A free-standing lifting arm turns on a bearing unit that bolts to the top of a steel column. This part joins the two.

- Below: a round tube, 127 mm outside with a 6 mm wall, on the same centre.
- Above: a flange of 200 mm diameter with a centring spigot 100 mm across and 4 mm deep.
- Six M12 bolts on a 170 mm circle, the first 30 degrees from the reference axis, with nuts underneath.
- An air tube rises through the middle.
- Load: a bending moment of 1.3 kN m from any side and a torque of 390 N m. Any tilt here is magnified at the load, 2 m out.
- Indoors, in dust.
- 200 a year.

The part is a flat ring, so I laser-cut it from 25 mm S235, which welds readily to the column, and drill the bolt holes. The weld pulls the ring out of flat, and a tilt of 0.2 mm across its 200 mm is 2 mm at the load. So the top is faced square to the tube after welding, down to the 20 mm drawn, and the bore, laser-cut at 98 mm, is turned to size in the same setting. The outside follows the 200 mm flange above. The bore is 100.5 mm, which centres the spigot with 0.25 mm all round and leaves the middle open for the air tube.

The moment puts 4 x 1,300 / (6 x 0.17) = 5.1 kN on the worst bolt. It acts 21.5 mm outside the tube, on about 66 mm of ring per bolt. At 20 mm thickness that gives about 25 MPa. A 10 mm ring would survive at 100 MPa, but would bend eight times as far, and the tool would show it.

The six holes are 13.5 mm. The nuts' corners stay 11 mm clear of the tube, which leaves room for the weld.

The model, in FreeCAD:

```python
"""Column flange."""

import math
import FreeCAD as App
import Part
from FreeCAD import Vector

CLEAR = {5: 5.5, 6: 6.6, 8: 9, 10: 11, 12: 13.5, 20: 22}  # clearance holes, ISO 273


def ahead(point, length, angle):
    return point[0] + length * math.cos(math.radians(angle)), point[1] + length * math.sin(math.radians(angle))


def circle_of(radius, count, start=0):
    return [ahead((0, 0), radius, start + 360 * k / count) for k in range(count)]


FLANGE_D, FLANGE_T, FLANGE_PILOT = 200, 20, 100
FLANGE_BOLTS = circle_of(85, 6, 30)


def bore(shape, points, diameter, top):
    """Through holes down from the face at height top."""
    holes = [Part.makeCylinder(diameter / 2, top + 2, Vector(x, y, -1)) for x, y in points]
    return shape.cut(holes)


part = Part.makeCylinder(FLANGE_D / 2, FLANGE_T)
part = bore(part, [(0, 0)], FLANGE_PILOT + 0.5, FLANGE_T)
part = bore(part, FLANGE_BOLTS, CLEAR[12], FLANGE_T)

result = part
Part.show(result)
```
